This housing joins a robot's last joint to its tool flange and shelters a circuit board. The flange's tool face is z = 0; the arm lies at minus z.

- Sensor ring, 64 mm across, seated at z −41: eight M4 on a 56 mm circle, every 45° from 22.5°; 4 mm dowel at 0°. Nothing may touch it inside 49 mm.
- Seal 70 × 76 × 4 round the 70 mm drive, at the housing's end, z −63.
- Trim ring, bore 79.3, z −63 to −45.
- Flange, 80 mm across, seated at z −10: 65 mm spigot, 65 × 1 O-ring, eight M3 on 72 mm from 22.5°, 3 mm pin 37 mm out at 0°.
- Fittings at z −20, seated 38.5 mm from the axis: M14×1 at 315°, M8×0.75 at 270°, M8×0.5 at 0° and 180°.
- Board pillars: M2.5 on 56 mm at 92°, 133°, 225°, 315°.
- 110 N m in a stop; IP67; 3,000 yearly.

The main interfaces are round and share one axis, so I turn the housing from 6061-T6, mill the holes and seats, and anodise it.

A 7 mm web at z −41 to −34 carries the sensor ring on one side and the board on the other. Its bore is 49 mm, so it touches only the ring's rim. Eight M4 at 3 N m clamp with about 3.75 kN each, and friction at 28 mm radius holds 8 × 3,750 × 0.15 × 0.028 = 126 N m, above the 110 of a stop.

Round the board I leave a 65 mm room in an 80 mm body. That 7.5 mm wall takes the M3 threads in its end and gives the side fittings 6 mm of thread below their flat seats. The O-ring sits in a step inside the screw circle.

At the seal only 1.5 mm remains between the 76 mm bore and the 79 mm seat of the trim ring. This thin wall needs care in the chuck.

The part in FreeCAD (millimetres):

```python
"""Tool housing."""

import math
import FreeCAD as App
import Part
from FreeCAD import Vector

FLANGE_L = 160
CLEAR = {2: 2.2, 2.5: 2.7, 3: 3.4, 4: 4.5, 5: 5.5, 6: 6.6, 8: 9, 10: 11}
PRESS = 0.02
LEAD_IN = 0.5
DOWEL_PLAY = 0.02
CLOCK_PIN = (3, 6)
CLOCK_OUT = 2
GLAND_H = 0.75  # of an O-ring, in cords
PILLAR_M = 2.5
SPOKE_RELIEF = 1
BRACKET_ARM = 10


def bracket_feet(pcd, at=0):
    """The angles of a cable bracket's two pillars on a circle."""
    return [at + side * math.degrees(math.asin(2 * BRACKET_ARM / pcd)) for side in (-1, 1)]


SMALL = dict(od=70, rim_bore=48, rim_d=64, rim_pcd=56, rim_n=8, rim_m=4, pilot=5, dowel=(4, 10),
             web_t=7, seal_d=76, seal_w=4)
SMALL["web_bore"] = SMALL["rim_bore"] + SPOKE_RELIEF  # the driven link bears on the torque ring's rim only
J6_OUT = 119
X, Z = Vector(1, 0, 0), Vector(0, 0, 1)
J6 = dict(size=SMALL, depth=22, out=App.Placement(Z * (J6_OUT - FLANGE_L), App.Rotation(X, 180)))
SPOT_FACE = 2
FLANGE_ORING = (65, 1)
TOOL_END_D = 80
TOOL_END_L = 45
WRIST_RING_SEAT = 79
TOOL_ROOM_D = 65
FLANGE_T = 10
FLANGE_GLAND_D = 67.6
FLANGE_SCREW_PCD = 72
FLANGE_M = 3
TOOL_BRACKET_AT = 112.5
FLANGE_PIN_AT = Vector(37, 0, 0)
TOOL_BOARD_SCREWS_AT = (*bracket_feet(SMALL["rim_pcd"], TOOL_BRACKET_AT), 225, 315)
FITTING_Z, FITTING_SEAT = -20, 38.5
M12_PORT, BUTTON_PORT = dict(at=315, thread=14, seat_d=18), dict(at=270, thread=8, seat_d=11)
M8_PORTS = [dict(at=at, thread=8, seat_d=11) for at in (0, 180)]
PORTS = [M12_PORT, BUTTON_PORT, *M8_PORTS]


def polar(pcd, angles, z=0):
    return [App.Rotation(Z, a).multVec(Vector(pcd / 2, 0, z)) for a in angles]


def spaced(count, start=0):
    return [start + 360 * k / count for k in range(count)]


def rim_screws_at(s):
    return spaced(s["rim_n"], 180 / s["rim_n"])


def chamfered(profile):
    """The corners (diameter, z) of a turned outline; a third number chamfers that corner."""
    points = []
    for before, corner, after in zip(profile[-1:] + profile[:-1], profile, profile[1:] + profile[:1]):
        if len(corner) == 2:
            points.append(corner)
            continue
        for d, z, *_ in (before, after):
            share = corner[2] / math.hypot((d - corner[0]) / 2, z - corner[1])
            points.append((corner[0] + (d - corner[0]) * share, corner[1] + (z - corner[1]) * share))
    return points


def half_section(profile):
    points = [Vector(d / 2, 0, z) for d, z in chamfered(profile)]
    return Part.Face(Part.makePolygon(points + points[:1]))


def pin(d, z0, z1, at=Vector(0, 0, 0)):
    return Part.makeCylinder(d / 2, z1 - z0, at + Z * z0)


def pins(d, z0, z1, places):
    return [pin(d, z0, z1, at) for at in places]


def rim_dowel_hole(j):
    s = j["size"]
    d, depth = s["dowel"][0] + DOWEL_PLAY, s["web_t"] + SPOT_FACE
    hole = make_turned([(0, 0), (d + 1, 0), (d, -0.3), (d, -depth), (0, -depth)])
    place = j["out"] * App.Placement(Vector(s["rim_pcd"] / 2, 0, 0), App.Rotation())
    return hole.transformed(place.toMatrix())


def make_turned(profile):
    return half_section(profile).revolve(Vector(0, 0, 0), Z, 360)


def port_holes(port):
    """The seat and the thread of a socket or button in the tool housing."""
    out = App.Rotation(Z, port["at"]).multVec(X)
    seat = out * FITTING_SEAT + Z * FITTING_Z
    return [Part.makeCylinder(port["seat_d"] / 2, 5, seat, out),
            Part.makeCylinder(port["thread"] / 2, 8, seat - out * 8, out)]


def tool_housing_profile():
    s, web = SMALL, J6_OUT - FLANGE_L
    rear, ring = web - J6["depth"], -FLANGE_T - GLAND_H * FLANGE_ORING[1]
    seal = rear + s["seal_w"] + LEAD_IN
    return [(s["seal_d"], rear, LEAD_IN), (WRIST_RING_SEAT, rear, 0.3), (WRIST_RING_SEAT, -TOOL_END_L),
            (TOOL_END_D, -TOOL_END_L), (TOOL_END_D, -FLANGE_T, 0.3),
            (FLANGE_GLAND_D, -FLANGE_T), (FLANGE_GLAND_D, ring), (TOOL_ROOM_D, ring),
            (TOOL_ROOM_D, web + s["web_t"]), (s["web_bore"], web + s["web_t"]), (s["web_bore"], web), (s["rim_d"], web),
            (s["rim_d"], web - s["pilot"], LEAD_IN), (s["od"] + 2, web - s["pilot"]), (s["od"] + 2, seal), (s["seal_d"], seal)]


s, web = SMALL, J6_OUT - FLANGE_L
housing = make_turned(tool_housing_profile())
holes = pins(CLEAR[s["rim_m"]], web, web + s["web_t"], polar(s["rim_pcd"], rim_screws_at(s))) + [rim_dowel_hole(J6)]
holes.append(pin(CLOCK_PIN[0] - PRESS, CLOCK_OUT - CLOCK_PIN[1] - FLANGE_T - 0.5, 0, FLANGE_PIN_AT))
holes += pins(PILLAR_M, web, web + s["web_t"], polar(s["rim_pcd"], TOOL_BOARD_SCREWS_AT))
holes += pins(FLANGE_M, -FLANGE_T - 8, -FLANGE_T, polar(FLANGE_SCREW_PCD, rim_screws_at(s)))
housing = housing.cut(holes)
for port in PORTS:
    for hole in port_holes(port):
        housing = housing.cut(hole)

result = housing.removeSplitter()
Part.show(result)
```
